Two rods swing the gripper of a toy robot arm. This piece takes their push and pull and carries one side of the gripper.

Datum: the wrist axis, x toward the fingertips, z outward from the arm's middle plane.

- Pivot: fixed, 6 mm across, from z = 19.0 to 23.2, with a flanged screw in its end.
- Rods: 4.6 mm thick with 5.4 mm holes, lying from z = 28.6 to 33.2. Their pivots are at (0, ±10.5), each with a 2.6 × 6 mm screw in its end, whose 7 mm flange keeps the rod on.
- Gripper: two lugs face each other across x = 25, z = 22.5, at y = −8.7 and y = 8.5. The first has an open slot 4.1 mm wide and 2.7 mm deep. The second has a hole for a 2.6 × 10 mm screw and is 2.4 mm thick. The gripper's other side turns in a fixed bearing on the wrist axis.
- Between x = 21 and 32, the gripper's body, apart from its lugs, lies below z = 19.5.
- Load: 0.87 N m about the wrist when the drive slips, and then up to 83 N from each rod.

Make 100,000 a year.

The gripper must come off with one screw yet not twist, so it is held on a column between its two lugs. One end of the column has a 4 mm peg for the open slot, and the other takes the screw. The column is 5.5 mm thick and 17 mm long, 0.2 mm less than the gap.

A disc of 15 mm radius turns on the pivot with a 6.2 mm bore, 3.8 mm long. Its seat at z = 23 leaves 0.2 mm under the screw's flange. Two posts lift the rods clear of the disc. Their sleeves are 5.2 mm across and bear 83 N at 2.4 mm from the root, about 15 MPa.

At the slipping torque the column carries 0.87 / 0.025 = 35 N, which the arm to it takes easily, even with a window in it.

ABS, injection moulded. Both faces are recessed, the front one between spokes, so the disc has no thick middle. The parting runs through the column, and a slide forms the screw's hole along it.

The part in CadQuery (millimetres):

```python
"""Wrist disc."""

import math
import cadquery as cq

DRAFT, FINE = 1, 0.6  # degrees; FINE on ribs, bores and faces that locate
PLAY = 0.2  # running fits
PILOT = 2.1
PIVOT_D = 6
SLEEVE_D = 5.2
BRACKET_R = 15
DISC_FROM, DISC_MID, DISC_TO, DISC_SEAT = 19.2, 22.5, 25, 23
ROD_R = 10.5
ROD_EYE_D = 8
ROD_AT = 28.6
ROD_T = 4.6
COLUMN_X, COLUMN_D, COLUMN_HALF, COLUMN_PEG = 25, 5.5, 8.5, 4

ROD_POSTS = [(0, ROD_R), (0, -ROD_R)]
CHAMFER = 0.3


def level(z):
    return cq.Workplane("XY", origin=(0, 0, z))


def lean(height, angle=FINE):
    """How far a drafted side leans in over a height."""
    return height * math.tan(math.radians(angle))


def turned(*points):
    """A solid turned about z from its half section, given as (radius, z)."""
    return cq.Workplane("XZ").polyline(points).close().revolve(360, (0, 0, 0), (0, 1, 0))


def bar(y0, y1, d):
    """A cylinder along the column's axis."""
    return cq.Workplane("XZ", origin=(COLUMN_X, y1, DISC_MID)).circle(d / 2).extrude(y1 - y0)


def rod_posts(body, foot):
    """The two posts that the wrist rods turn on."""
    seat, top = ROD_AT - 0.1, ROD_AT + ROD_T + 0.1
    shoulder = top - CHAMFER
    eye_r = ROD_EYE_D / 2 + 0.1
    tip_r = SLEEVE_D / 2 - lean(shoulder - seat)
    post = turned(
        (0, foot),
        (eye_r, foot),
        (eye_r - lean(seat - foot), seat),
        (SLEEVE_D / 2, seat),
        (tip_r, shoulder),
        (tip_r - CHAMFER, top),
        (0, top),
    )
    # cored holes for tapping screws, PILOT across halfway down
    end = ROD_AT - 4
    half_lean = lean(top - end) / 2
    pilot = turned((0, end), (PILOT / 2 - half_lean, end), (PILOT / 2 + half_lean, top), (0, top))
    for x, y in ROD_POSTS:
        body = body.union(post.translate((x, y, 0)))
    for x, y in ROD_POSTS:
        body = body.cut(pilot.translate((x, y, 0)))
    return body


def make_wrist_disc():
    half = DISC_TO - DISC_MID
    low = DISC_MID - half
    rim = BRACKET_R - lean(half, DRAFT)
    disc = turned(
        (0, DISC_FROM),
        (BRACKET_R - 0.1, DISC_FROM),
        (BRACKET_R - 0.1, low),
        (rim, low),
        (BRACKET_R, DISC_MID),
        (rim, DISC_TO),
        (0, DISC_TO),
    )

    # the arm that carries the gripper
    arm = (
        level(DISC_MID)
        .center(COLUMN_X / 2, 0)
        .rect(COLUMN_X, 2 * (COLUMN_HALF - 0.6))
        .extrude(half, taper=DRAFT)
        .mirror("XY", (0, 0, DISC_MID), union=True)
    )
    x0, x1 = BRACKET_R + 1.5, COLUMN_X - 3.5
    flare = 2 * lean(half, DRAFT)
    window = (
        level(low)
        .center((x0 + x1) / 2, 0)
        .rect(x1 - x0 + flare, 7 + flare)
        .extrude(half, taper=DRAFT)
    )
    body = (
        disc.union(arm)
        .cut(window)
        .cut(window.mirror("XY", (0, 0, DISC_MID)))
        .union(bar(-COLUMN_HALF, COLUMN_HALF, COLUMN_D))
        .union(bar(-COLUMN_HALF - 2.6, 0, COLUMN_PEG))
    )

    # four panels between the spokes
    depth = DISC_TO - DISC_SEAT
    panels = (
        level(DISC_SEAT)
        .circle(BRACKET_R - 2)
        .circle(5.6)
        .extrude(depth)
        .cut(level(DISC_SEAT).rect(2 * BRACKET_R, 3.4).extrude(depth))
        .cut(level(DISC_SEAT).rect(3.4, 2 * BRACKET_R).extrude(depth))
        .cut(level(DISC_SEAT).pushPoints(ROD_POSTS).circle(ROD_EYE_D / 2 + 0.2).extrude(depth))
    )
    recess = level(DISC_FROM).circle(BRACKET_R - 2).circle(5).extrude(2)
    body = rod_posts(body.cut(panels).cut(recess), DISC_TO)

    bore_r = (PIVOT_D + PLAY) / 2
    bore = turned(
        (0, DISC_FROM),
        (bore_r + CHAMFER, DISC_FROM),
        (bore_r, DISC_FROM + CHAMFER),
        (bore_r - lean(CHAMFER), DISC_FROM + CHAMFER),
        (bore_r - lean(DISC_SEAT - DISC_FROM), DISC_SEAT),
        (4, DISC_SEAT),
        (4, DISC_TO),
        (0, DISC_TO),
    )
    return body.cut(bore).cut(bar(COLUMN_HALF - 9.5, COLUMN_HALF, PILOT))


result = make_wrist_disc()
```
